- In an optical motor encoder, this piece spaces two round circuit boards, aims the lamp and keeps dust off the glass disc.
- Datum: top of the lower board, which is 38 mm across and 1 mm thick, on a metal base of the same diameter.
- Upper board: 38 mm across, 1.6 mm thick, underside at 12 mm.
- Four M2 screws at radius 16.3 mm, on the diagonals, pass both boards into the base.
- The disc, 26 mm across, turns between 1.3 and 2.3 mm.
- The lamp hangs from the upper board over radius 11 mm, straight below the axis. Its can is 4.7 mm across; its rim, 5.4 mm across and 0.4 mm thick, must rest at 8.6 mm. The lens reaches down to 3.8 mm.
- Pin strips stand at 16 mm on both sides.
- The cover around it is 41.9 mm inside.
- 3,000 a year.

One moulding in glass-filled PBT does all three jobs, and the glass helps the board spacing stay put under the screws.

The wall is a ring 38.3 mm inside at both ends and about 1 mm thick at the top. It reaches 2.5 mm below the datum, past the lower board and onto the base, and 13.6 mm above, flush with the upper board, so both joints are covered.

Four 5 mm posts, 12 mm high, carry the screws' clamping force between the boards. At the disc's height their inner edges are at radius 14 mm, 1 mm outside it. Ribs 4 mm wide tie them to the wall. Beside a rib of 1.4 mm, post and wall would stand only 0.2 mm apart at the top, and the core's steel would be that thin there and soon break; 4 mm leaves about 1 mm of steel.

The lamp sits in an 8 mm boss with a 4.8 mm hole and a step at 8.6 mm for its rim. The boss ends at 7 mm, well above the disc. Posts, screw holes and wall taper by 1 degree, while the lamp's hole and seat and the recess round the upper board are straight, but at most 3.4 mm deep; the core forms the inside up to the posts' tops, the cavity the lamp's seat.

The model, in CadQuery:

```python
"""Holder ring. Dust ring, with four posts between the boards and a boss for the lamp."""

from math import radians, tan
import cadquery as cq

BOARD_T = 1.6
ENCODER_D = 38
HOLDER_GAP = 12
HOLDER_WALL = 1
HOLDER_SKIRT = 2.5
POST_R, POST_D = 16.3, 5
POST_RIB, BOSS_RIB = 4, 1.4  # the posts' ribs are wide, so that the core's steel beside them is about 1 mm thick
TRACK_R = 11
LAMP_D = 4.7
LAMP_RIM = (5.4, 0.4)
LAMP_SEAT = 8.6
LAMP_BOSS = (8, 5)


def half_section(outside, inside):
    """The section between two turned contours, to revolve about z."""
    return cq.Workplane("XZ").polyline([(d / 2, z) for d, z in outside + inside[::-1]]).close()


HOLDER_BORE = ENCODER_D + 0.3
BOARD_HOLE = 2.2

top, outer = HOLDER_GAP + BOARD_T, HOLDER_BORE + 2 * HOLDER_WALL
lean = 2 * tan(radians(1))
holder = half_section(
    [(outer + lean * (HOLDER_SKIRT + top), -HOLDER_SKIRT), (outer, top)],
    [
        (HOLDER_BORE, -HOLDER_SKIRT),
        (HOLDER_BORE - lean * (HOLDER_SKIRT + HOLDER_GAP), HOLDER_GAP),
        (HOLDER_BORE, HOLDER_GAP),
        (HOLDER_BORE, top),
    ],
).revolve(360, (0, 0, 0), (0, 1, 0))

for r, d, height, rib, count, start in (
    (POST_R, POST_D, HOLDER_GAP, POST_RIB, 4, 45),
    (TRACK_R, *LAMP_BOSS, BOSS_RIB, 1, 270),
):
    plane = cq.Plane(origin=(r, 0, HOLDER_GAP))
    web = (
        cq.Workplane(plane)
        .rect(HOLDER_BORE / 2 + 0.4 - r, rib, centered=(False, True))
        .extrude(-height, taper=1)
    )
    post = cq.Workplane(plane).circle(d / 2).extrude(-height, taper=1).union(web)
    for k in range(count):
        holder = holder.union(post.rotate((0, 0, 0), (0, 0, 1), start + 360 * k / count))

board_holes = (
    cq.Workplane("XY", origin=(0, 0, HOLDER_GAP))
    .polarArray(POST_R, 45, 360, 4)
    .circle(BOARD_HOLE / 2)
    .extrude(-HOLDER_GAP, taper=-1)
)

result = (
    holder.cut(board_holes)
    .copyWorkplane(cq.Workplane("XY", origin=(0, 0, HOLDER_GAP)))
    .pushPoints([(0, -TRACK_R)])
    .cboreHole(LAMP_D + 0.1, LAMP_RIM[0] + 0.2, HOLDER_GAP - LAMP_SEAT, LAMP_BOSS[1])
)
```
